When a treadmill's deck is folded up, a latch on the left upright must hold it there. Dimensions are from the latch's pivot, seen from above.

- Pivot: a vertical shoulder screw, 8 mm in diameter with a 5 mm long shoulder.
- The upright's flat inner face is 20 mm to the left. It runs from 15 mm ahead of the pivot to 50 mm behind it, where the upright rounds away, to end 69 mm behind the pivot. It is the only stop available for both ends of the swing.
- A coil spring, 9.5 mm inside, comes out of the upright 42 mm behind the pivot. It pushes to the right with about 116 N, rising by 12 N/mm, when its end stands 3.5 mm off the face.
- The deck's catch is a steel edge 7 mm to the left of the pivot. It arrives from behind and comes to rest 188 mm behind the pivot.
- It must latch by itself, hold 225 N rearward, and release to the left with at most 50 N from a finger.
- 10,000 a year.

All the work happens in one plane, so the latch is a flat lever, stamped from 4.76 mm S235 and zinc plated against wear and sweat. That thickness turns freely on the 5 mm shoulder.

The hook's face lies 191 mm behind the pivot, 3 mm beyond the catch, and overlaps it by 8 mm. Behind it a slanted nose lets the arriving catch push the lever aside. The holding force passes about 3 mm left of the pivot, so a pull draws the hook further in.

The left edge makes both stops. A small tail rests on the upright when latched, and the long edge meets it after 4 degrees. That moves the hook 13 mm, enough to clear the 8 mm overlap. A 7 mm wide tongue keeps the spring in place.

A finger about 200 mm from the pivot needs 116 x 42/200 = 24 N to start and about 32 N at the end. The 15 mm neck sees only some 20 MPa under 225 N.

The part in CadQuery (millimetres):

```python
"""Latch."""

from math import asin, atan2, degrees, hypot, radians, tan
import cadquery as cq

PLATE = 4.76
UPRIGHT_OVAL = dict(type="box", w=38.1, h=101.6, wall=1.6, r=19)
DECK_BOX = dict(type="box", w=50.8, h=25.4, wall=2, r=4)
GUIDE_BOX = dict(type="box", w=50.8, h=25.4, wall=3, r=4)
POST_X = 411
LEAN = 10
TRAY_Y = 1783
TRAY_Z = 785
TRAY_REAR = -27
TRAY_HIGH = 56
HINGE_Y = 1635
ROLLER_Z = 163
DECK_TOP = ROLLER_Z - GUIDE_BOX["h"] / 2
DECK_LOW = DECK_TOP - DECK_BOX["w"]
RAIL_TOP = 201
LATCH_X = -372
LATCH_Y = 1812
LATCH_Z = 887
LATCH_GAP = 3.55
SPRING_Y = -42
CATCH_X = -379
CATCH_Y = 940
CATCH_DROP = 38
CATCH_PLAY = 3
UPRIGHT_IN = POST_X - UPRIGHT_OVAL["w"] / 2
TRAY_EDGE = (TRAY_Y + TRAY_REAR + 4.9 - HINGE_Y, TRAY_Z + TRAY_HIGH - 4 - ROLLER_Z)
FOLD = round(90 + degrees(atan2(*TRAY_EDGE) - asin((RAIL_TOP + 4 - ROLLER_Z) / hypot(*TRAY_EDGE))), 2)  # degrees that the deck swings up, until it rests against a tray between the uprights


def plate(corners, thick, *drilled):
    """A flat piece with holes (x, y, d)."""
    piece = cq.Workplane("XY").polyline([c[:2] for c in corners]).close().extrude(thick)
    for x, y, r in [c for c in corners if len(c) > 2]:
        piece = piece.edges(cq.selectors.NearestToPointSelector((x, y, thick / 2))).fillet(r)
    for x, y, d in drilled:
        piece = piece.faces(">Z").workplane(origin=(x, y, thick)).hole(d)
    return piece


wall, tip = -UPRIGHT_IN - LATCH_X, CATCH_X - LATCH_X
back = wall + LATCH_GAP
fold = cq.Location((0, 0, 0), (1, 0, 0), -FOLD)
_, folded_y, folded_z = (fold * cq.Location((0, CATCH_Y - HINGE_Y, DECK_LOW - CATCH_DROP - ROLLER_Z))).toTuple()[0]
hook = HINGE_Y + folded_y + (LATCH_Z - ROLLER_Z - folded_z) * tan(radians(LEAN)) - LATCH_Y - CATCH_PLAY
tail = [(wall, 15, 2.5), (wall, 7, 2.5), (back, -8, 5)]
tongue = [(back, SPRING_Y + 3.5), (back - 10, SPRING_Y + 3.5, 2), (back - 10, SPRING_Y - 3.5, 2), (back, SPRING_Y - 3.5)]
lever = [(back, -70, 20), (tip - 18, -110, 20), (tip - 18, hook - 26, 5), (tip - 4, hook - 26, 4)]
barb = [(tip + 8, hook - 4, 2), (tip + 8, hook), (tip - 3, hook), (tip - 3, -110, 20), (-2, -50, 20), (12, -12, 10), (12, 15, 8)]

result = plate(tail + tongue + lever + barb, PLATE, (0, 0, 8.3))
```
